One side's landing skid for a spreading drone of about 100 kg, two per aircraft, 6,000 a year.
- Datum: the axis of the feet's bores, 28 mm above the ground, x aft, z up, in a plane that leans 6 degrees inboard.
- Front socket takes the end at x -298, z 536, leaning 31 degrees aft from z. Rear socket takes the end at x 265, z 422, parallel to z. Each is 66 mm deep, with a 30.2 mm bore and M5 cross bolts 34 and 54 mm from the tube's end.
- Rubber feet, 50 mm long with a 30 mm bore, at x -437 and 285.
- Clamps for two crossbars, 66 mm long, at x -303 and 151, z 72.
- A disc centred at x -73 throws grain sideways about 60 mm above the ground. Its path should stay open.
- Load: 2 kN upward on one foot. Wet fertiliser.

A single bent tube gives two legs and a skid with no joints to crack or corrode. I take 30 × 2 mm 6061-T6, powder coated except on the top 66 mm of each end, which is masked: the coat would add 0.12 to 0.2 mm to the diameter, and the sockets have only 0.2 mm of play.

A straight skid would lie with its top less than 20 mm under the disc's face, in the way of low grain. So the middle arches up 134 mm, centred within 3 mm of the disc, and its slopes carry the crossbar clamps.

All seven bends lie in one plane with one radius, 85 mm, so one former makes them. The outside of the tube stretches 18% there, and T6 breaks at about 12%, so the tube is bent as T4 and aged to T6 before it is drilled. A larger radius runs out of straight tube: at the rear foot 59 mm is left for 50, and above the rear knee 72 mm for the 66 mm socket.

With 2 kN on the front foot and no help from the arch, the front bend stands 119 mm away: 238 N m over 1,155 mm³ is about 207 MPa. The bend's curvature raises that to about 229 on its inside, and compression adds 11. That is right at a yield of about 240, so the only margin is what the arch takes. The four bolt holes are drilled in a jig after bending, so springback doesn't shift them.

The model, in FreeCAD:

```python
"""Landing loop."""

import math
import FreeCAD as App
import Part
from FreeCAD import Vector

BOTH = (-1, 1)

LEG_D = 30
LEG_WALL = 2
LEG_BEND = 85
LOOP_PATH = [(-298, 536), (-622, 0), (-368, 0), (-247, 134), (95, 134), (216, 0), (464, 0), (265, 326), (265, 422)]
LEG_BOLT_Z = (-34, -54)


def hole(at, along, d, depth):
    return Part.makeCylinder(d / 2, depth + 1, at - along, along)


def leg_top(e):
    """The loop's front (-1) or rear (1) end, z out of the tube."""
    (x, z), (x1, z1) = LOOP_PATH[::-e][:2]
    turn = App.Rotation(Vector(0, 1, 0), math.degrees(math.atan2(x - x1, z - z1)))
    return App.Placement(Vector(x, 0, z), turn)


def fillet_polyline(points, radius):
    """A wire through the points, its corners rounded."""
    edges, start = [], points[0]
    for before, corner, after in zip(points, points[1:], points[2:]):
        u = (before - corner).normalize()
        v = (after - corner).normalize()
        half = u.getAngle(v) / 2
        setback = radius / math.tan(half)
        a, b = corner + u * setback, corner + v * setback
        middle = corner + (u + v).normalize() * (radius / math.sin(half) - radius)
        edges.append(Part.LineSegment(start, a).toShape())
        edges.append(Part.Arc(a, middle, b).toShape())
        start = b
    edges.append(Part.LineSegment(start, points[-1]).toShape())
    return Part.Wire(edges)


def sweep(path, r):
    profile = Part.Wire([Part.makeCircle(r)])
    profile.Placement = leg_top(-1)
    return path.makePipeShell([profile], True, False)


LOOP_HOLES = [
    hole(leg_top(e).multVec(Vector(0, -LEG_D / 2, z)), Vector(0, 1, 0), 5.5, LEG_D + 3)
    for e in BOTH for z in LEG_BOLT_Z
]

path = fillet_polyline([Vector(x, 0, z) for x, z in LOOP_PATH], LEG_BEND)
loop = sweep(path, LEG_D / 2).cut(sweep(path, LEG_D / 2 - LEG_WALL))
for h in LOOP_HOLES:
    loop = loop.cut(h)

result = loop
Part.show(result)
```
